The drum of a cement mixer stands on a central boss, carried by a U-shaped yoke that tilts. This part is one side of the U. Sideways distances are from the drum's axis, heights from the tilt axis.

- Inner end: enters a 43 mm round pocket in the boss. The pocket's floor is at 24 mm, the boss's outside at 32 mm, the centreline 312 mm down.
- Outer end: runs upright, centred at 389 mm, and is clasped from 140 to 95 mm down by a channel 42.9 mm wide inside.
- The pivot bearing is centred at 453 mm.
- The turning drum is 334 mm in outside radius. Its 50 mm corner runs from 170 to 218 mm down; from there the base slopes inward, and the hub in its middle reaches 264 mm down.
- The stand's uprights begin at 422 mm.
- Load: 3,400 N on the boss, shared by two sides, at any tilt.
- Life: 10,000 batches.
- 6,000 a year, wet and gritty.

The worst bending is where the part leaves the boss: 1,700 N at 453 − 32 = 421 mm, or 716 Nm. At any tilt the load may come from another side, so a round section suits it.

DN 32 pipe, 42.4 mm outside, fits both the pocket and the channel. With a 3.6 mm wall it has 3,930 mm³, so the stress is 182 MPa, and 216 MPa with the drum level, when 1,700 N × 312 mm also twists it. S235 would leave almost no margin; I use S355, which gives 1.6. The life of the weld at the boss needs a test.

One pipe with one 90 degree bend avoids a mitred and welded corner. The bend's radius is 145 mm, 3.4 diameters, which pipe takes without a special tool. It leaves about 34 mm beside the drum's corner. The outer side stays 12 mm clear of the uprights. Both ends are cut square, and the pipe is powder coated after welding.

The model, in FreeCAD:

```python
"""Yoke arm.

x runs from the drum's axis. z = 0 is the pipe's centreline at the boss, 312 mm below the tilt axis.
YOKE_Z and YOKE_TOP are heights above the ground, where the tilt axis is at 935.
"""

import FreeCAD as App
import Part
from FreeCAD import Vector

PIPE = 42.4
PIPE_WALL = 3.6
YOKE_X, YOKE_Z, YOKE_R, YOKE_TOP = 389, 623, 145, 840
BOSS_POCKET_X = 24


def bent_rod(radius):
    bend_start = Vector(YOKE_X - YOKE_R, 0, 0)
    run = Part.makeCylinder(
        radius, YOKE_X - YOKE_R - BOSS_POCKET_X, Vector(BOSS_POCKET_X, 0, 0), Vector(1, 0, 0)
    )
    disc = Part.Face(Part.Wire(Part.Circle(bend_start, Vector(1, 0, 0), radius).toShape()))
    bend = disc.revolve(Vector(YOKE_X - YOKE_R, 0, YOKE_R), Vector(0, -1, 0), 90)
    upright = Part.makeCylinder(radius, YOKE_TOP - YOKE_Z - YOKE_R, Vector(YOKE_X, 0, YOKE_R))
    return run.multiFuse([bend, upright]).removeSplitter()


arm = bent_rod(PIPE / 2).cut(bent_rod(PIPE / 2 - PIPE_WALL))

result = arm
Part.show(result)
```
